Please design the vessel of a single-use centrifuge bottle, 1,000,000 a year. Heights run down from its rim.

- Cap: a hollow plug enters the mouth to 5.2 mm. Its sealing bead, 26.15 ± 0.07 mm across, sits at 2.4 to 3.0 mm and needs 0.2 to 0.5 mm of squeeze on the diameter. The thread is 32 x 4 mm, right hand, one start, engaged from 8.5 to 18.5 mm. The skirt ends at 19.8 mm. In the spin the cap presses on the rim with 320 N.
- Line fork: 2 mm thick, slot 31 mm wide, lifting with its top face at 23.3 mm.
- Bucket: 61.0 mm bore, 60° conical seat, open below 9 mm across. Total height at most 175 mm.

It holds 240 mL below the neck and spins at 6,500 x g with 200 mL. The level must show against a permanent scale. It sees -80 to 60 °C, irradiation, ethanol and bleach. The shop can't make moulded preforms.

The bucket has to carry the spin load, so the outside follows it: 60.2 mm across with a 60° cone, and 162 mm tall to hold about 255 mL. The mouth is far narrower than the body, so no solid core could come out. I blow it from a tube of translucent, radiation-stable polypropylene.

Air forms the inside of the neck, too loosely for the bead. I therefore bore it to 25.8 ± 0.05 mm, which gives 0.23 to 0.47 mm of squeeze, and cut a 0.5 x 0.9 mm lead-in. The body's 1.65 mm wall would leave 0.1 mm a side to cut in a 28.9 mm neck. That is too little: a blown wall strays by 10% or more, 0.17 mm here, so thin spots would stay uncut and could leak past the bead. I therefore set the tube thicker at the neck, to give 2.05 mm of wall there and 0.5 mm a side to cut, enough for a wall 24% thin. Once bored, the neck is 1.55 mm thick.

A 35.6 mm flange has its underside at 23.3 mm, for the fork. The sloping shoulder starts low enough to let the fork in. Raised scale marks come from the mould, at heights worked from the inside volume. Without figures, a volume could only be found by counting marks, and near the tip their step changes from 10 to 5 mL. Raised figures 3 mm tall therefore stand beside the 5, 10 and 20 mL marks and every 20 mL from there up, and read with the tip down.

Blowing from a tube leaves a pinch weld at the tip, where pressure is highest, and has to fill the flange solid. Both need proving.

CAD program (build123d, mm):

```python
"""Bottle."""

import math
from build123d import *

BOTTLE_H = 162
BODY_D = 60.2  # with the cone, fits a 250 mL bucket and its 60 degree cushion
CONE_ANGLE, TIP_R, KNEE_R = 30, 5.5, 12  # the angle is from the axis
SHOULDER_Z = 34.5  # where its slope would meet the cylinder
SHOULDER_ANGLE, SHOULDER_R, THROAT_R = 30, 12, 3
NECK_D = 28.9
WALL = 1.65  # the neck is thinner, once bored
NECK_WALL = 2.05  # as blown: leaves 0.5 a side for the bore to cut
BORE_D, BORE_L = 25.8, 28  # takes the cap's plug, and runs out in the throat
CHAMFER, CHAMFER_L = 0.5, 0.9  # leads the plug in: across the rim, and down the bore
FLANGE_D, FLANGE_Z, FLANGE_T, FLANGE_R = 35.6, 21.3, 2, 0.6
SEAM_Z, SEAM_R, SEAM_H = 112.7, 0.25, 0.1  # mould line where the cone's blend ends
TICKS = {5: 6.5, 10: 6.5, 20: 6.5} | {ml: 10 if ml % 20 else 20 for ml in range(30, 221, 10)}
TICK_R, TICK_H = 0.45, 0.25
# Each figure is a stroke through corners: 0 and 1 at its top, 2 and 3 halfway, 4 and 5 at its foot
FIGURES = {"0": "01540", "1": "15", "2": "013245", "4": "02315", "5": "102354", "6": "104532", "8": "23102453"}
FIGURE_W, FIGURE_H, FIGURE_GAP, STROKE = 2, 3, 0.8, 0.5
THREAD_D = 32
THREAD_Z, THREAD_L = 8.5, 10
UP = (Align.CENTER, Align.CENTER, Align.MIN)


def tan(degrees):
    return math.tan(math.radians(degrees))


def outline(inset=0, neck_inset=0):
    """The shell's line from rim to tip, set in from the outside by inset, and in the neck by neck_inset."""
    r, neck = BODY_D / 2 - inset, NECK_D / 2 - neck_inset
    shoulder = SHOULDER_Z + inset * tan(45 - SHOULDER_ANGLE / 2)
    throat = shoulder - (r - neck) * tan(SHOULDER_ANGLE)
    with BuildLine(mode=Mode.PRIVATE) as line:
        tip = CenterArc((0, BOTTLE_H - TIP_R), TIP_R - inset, CONE_ANGLE, 90 - CONE_ANGLE) @ 0
        knee = tip.Y - (r - tip.X) / tan(CONE_ANGLE)
        FilletPolyline((neck, 0), (neck, throat), (r, shoulder), (r, knee), tip,
                       radius=[THROAT_R + inset, SHOULDER_R - inset, KNEE_R - inset])
    return Wire(line.edges())


def body(inset=0, neck_inset=0):
    """The solid within that line."""
    with BuildPart() as solid:
        with BuildSketch(Plane.XZ):
            with BuildLine():
                add(outline(inset, neck_inset))
                Polyline((0, BOTTLE_H - inset), (0, 0), (NECK_D / 2 - neck_inset, 0))
            make_face()
        revolve(axis=Axis.Z)
    return solid.part


def levels(steps=3000):
    """The z of the liquid's surface at each mark, as the inside fills from the tip."""
    points = sorted(outline(WALL, NECK_WALL).positions([k / steps for k in range(steps + 1)]), key=lambda p: -p.Y)
    held, found = 0, {}
    for a, b in zip(points, points[1:]):
        held += math.pi * a.X * b.X * (a.Y - b.Y) / 1000
        found |= {ml: b.Y for ml in TICKS if ml <= held and ml not in found}
    return found


def bead(z, radius, height, length=None):
    """A round line on the outside: all round, or of that length on the front."""
    skin = outline().intersect(Axis((0, z, 0), (1, 0, 0)))[0].X
    with BuildPart() as line:
        with Locations((0, 0, z)):
            Torus(skin + height - radius, radius)
            if length:
                Box(length, BODY_D, 4 * radius, align=(Align.CENTER, Align.MAX, Align.CENTER), mode=Mode.INTERSECT)
    return line.part


def figures(ml, z):
    """The mark's volume in raised figures beside it, which read with the tip down."""
    row, column, step = (FIGURE_H - STROKE) / 2, FIGURE_W - STROKE, FIGURE_W + FIGURE_GAP
    start = TICKS[ml] / 2 + FIGURE_GAP + STROKE / 2
    with BuildPart() as text:
        for k, figure in enumerate(str(ml)):
            path = [(-start - k * step - (c % 2) * column, z + (c // 2 - 1) * row) for c in map(int, FIGURES[figure])]
            for (x1, z1), (x2, z2) in zip(path, path[1:]):
                with Locations(((x1 + x2) / 2, 0, (z1 + z2) / 2)):
                    Box(abs(x2 - x1) + STROKE, BODY_D, abs(z2 - z1) + STROKE,
                        align=(Align.CENTER, Align.MAX, Align.CENTER))
        add(body(-TICK_H), mode=Mode.INTERSECT)
    return text.part


def bottle_form():
    """The bottle's outside, as the blow mould forms it."""
    with BuildPart() as form:
        add(body())
        with BuildSketch(Plane.XZ):
            with Locations((0, THREAD_Z)):
                Rectangle(THREAD_D / 2, THREAD_L, align=Align.MIN)
        with BuildSketch(Plane.XZ) as flange:
            with Locations((0, FLANGE_Z)):
                Rectangle(FLANGE_D / 2, FLANGE_T, align=Align.MIN)
            fillet(flange.vertices().group_by(Axis.X)[-1], FLANGE_R)
        revolve(axis=Axis.Z)
        add(bead(SEAM_Z, SEAM_R, SEAM_H))
        add([bead(z, TICK_R, TICK_H, TICKS[ml]) for ml, z in levels().items()])
        add([figures(ml, z) for ml, z in levels().items() if TICKS[ml] != 10])
    return form.part


with BuildPart() as bottle:
    add(bottle_form())
    add(body(WALL, NECK_WALL), mode=Mode.SUBTRACT)
    Cylinder(BORE_D / 2, BORE_L, align=UP, mode=Mode.SUBTRACT)
    Cone(BORE_D / 2 + CHAMFER, BORE_D / 2, CHAMFER_L, align=UP, mode=Mode.SUBTRACT)

result = bottle.part
```
